To stop a gramophone's platter, a small hand lever swings a felt pad against the inside of the rim. Put the origin on its pivot, at the top of the base plate it lies on, with y toward the platter's axis, 120.3 mm away. The rim is 126.8 mm in inside radius and 128 outside, and spans heights 11 to 20. The pad is 6 mm across, 2 mm thick and glued on. The pivot is an M4 screw with a 9 mm wave washer, whose friction keeps the lever where it is left. A screw head 5.5 mm across at (8, 16) is the rest for the off position. The pad has to hold 0.06 N m at the platter, and the handle, which must be reached from outside the rim, can get a 25 N push. We build 400 a year.

Holding 0.06 N m at 126.8 mm takes only 0.5 N of friction, so the handle's push decides the material. The lever is 2 mm S355, laser-cut, bent and nickel-plated. With 25 N on the end of the 8 mm wide handle, the stress where it leaves the pivot plate is about 25 × 35 / 5.3 = 165 MPa, less than half of yield; soft drawing sheet would be close to bending.

The shoe stands up 17 mm to one side of the pivot, 16.5 mm high, which puts all but the lowest 0.5 mm of the pad behind the rim. With the lever off, the pad's nearest edge is 2.9 mm from the rim, and it touches after about 8.7 degrees; at 11 degrees, with the brake on, the felt at that edge is squeezed by 0.7 mm. The plate's straight back edge, 13.2 mm from the pivot, lies against the screw head when the brake is off.

The handle leaves flat, passes under the rim, climbs at 45 degrees outside it and levels off 17 mm up, ending 42 mm from the pivot. The bends have a 2 mm inside radius, equal to the thickness. The pivot hole is 4.3 mm.

The part in CadQuery (millimetres):

```python
"""Brake lever. The shoe stands up inside the platter's rim; the handle rises outside it."""

from math import radians, tan
import cadquery as cq

HANDLE_AT = 228
BRAKE_T = 2
BRAKE_BEND = 2
HANDLE_W, HANDLE_FLAT, HANDLE_SLOPE, HANDLE_RISE, HANDLE_L = 8, 11, 45, 17, 42
SHOE_X = 17
SHOE_W = 8
SHOE_H = 16.5
BRAKE_EDGE = [(-7, -7, 6), (7, -7, 5), (10, 5, 1), (13, 5), (13, 4), (21, 4), (21, 13.2, 2), (-7, 13.2, 6)]


def round_edges(body, corners):
    """Fillet the edges centred on the given points: (point, radius)."""
    for point, r in corners:
        body = body.edges(cq.selectors.NearestToPointSelector(point)).fillet(r)
    return body


outer_bend = BRAKE_BEND + BRAKE_T
top = HANDLE_FLAT + HANDLE_RISE / tan(radians(HANDLE_SLOPE))
# Shift of the strip's corners from its middle line at the handle's bends
miter = BRAKE_T / 2 * tan(radians(HANDLE_SLOPE / 2))

plate = cq.Workplane("XY").polyline([p[:2] for p in BRAKE_EDGE]).close().extrude(BRAKE_T)
plate = round_edges(plate, [((p[0], p[1], BRAKE_T / 2), p[2]) for p in BRAKE_EDGE if len(p) == 3])

shoe = (
    cq.Workplane("YZ", origin=(SHOE_X, 0, 0))
    .polyline([(5, 0), (0, 0), (0, SHOE_H), (BRAKE_T, SHOE_H), (BRAKE_T, BRAKE_T), (5, BRAKE_T)])
    .close()
    .extrude(SHOE_W / 2, both=True)
)
shoe = round_edges(shoe, [((SHOE_X, 0, 0), outer_bend), ((SHOE_X, BRAKE_T, BRAKE_T), BRAKE_BEND)])

handle = (
    cq.Workplane("XZ")
    .polyline([
        (0, 0),
        (HANDLE_FLAT + miter, 0),
        (top + miter, HANDLE_RISE),
        (HANDLE_L, HANDLE_RISE),
        (HANDLE_L, HANDLE_RISE + BRAKE_T),
        (top - miter, HANDLE_RISE + BRAKE_T),
        (HANDLE_FLAT - miter, BRAKE_T),
        (0, BRAKE_T),
    ])
    .close()
    .extrude(HANDLE_W / 2, both=True)
)
handle = round_edges(handle, [
    ((HANDLE_FLAT + miter, 0, 0), outer_bend),
    ((HANDLE_FLAT - miter, 0, BRAKE_T), BRAKE_BEND),
    ((top + miter, 0, HANDLE_RISE), BRAKE_BEND),
    ((top - miter, 0, HANDLE_RISE + BRAKE_T), outer_bend),
]).rotate((0, 0, 0), (0, 0, 1), HANDLE_AT)

pivot = cq.Workplane("XY").circle(2.15).extrude(BRAKE_T * 2, both=True)

result = plate.union(shoe).union(handle).cut(pivot)
```
